A drinks tray stands on a steel tube of 22 × 1.5 mm, and this part joins the tube's foot to the robot's chassis. The tube is welded on at the middle, leaning 9.5° forward; below lies a flat steel bridge with four M5 studs on a 40 mm square, tightened from above with 8 mm nuts. The part is lowered through a round 80 mm opening in a plastic deck and stays inside it, carrying about 22 N downward and up to 2 N·m when all the drinks stand at the tray's edge; 2,000 are made a year for dry indoor use.

A flat plate is enough, so it is laser cut from 3 mm S235, which welds readily to the tube. It is powder coated together with the post.

The plate is 56 mm square. Sharp corners would measure 79 mm across, too close to the 80 mm opening. With 7 mm radii the diagonal falls to 73 mm, which leaves 3 mm all round.

Four 5.5 mm holes take the studs. The nuts stand about 12 mm clear of the tube, room for a spanner.

At 2 N·m the two studs on one side pull 25 N each, 9 mm beyond the tube's edge. The section there is 56 × 3 mm, and 450 N·mm / 84 mm³ = 5 MPa. Thickness is therefore a matter of flatness after welding, not of strength.

The part in CadQuery (millimetres):

```python
"""Post flange."""

import cadquery as cq

PLATE = 3
FLANGE_SIDE, FLANGE_HOLES = 56, 40
CLEAR = {3: 3.4, 4: 4.5, 5: 5.5}

flange = (
    cq.Workplane("XY")
    .box(FLANGE_SIDE, FLANGE_SIDE, PLATE, centered=(True, True, False))
    .edges("|Z")
    .fillet(7)
    .faces(">Z")
    .workplane(origin=(0, 0, PLATE))
    .rarray(FLANGE_HOLES, FLANGE_HOLES, 2, 2)
    .hole(CLEAR[5])
)

result = flange
```
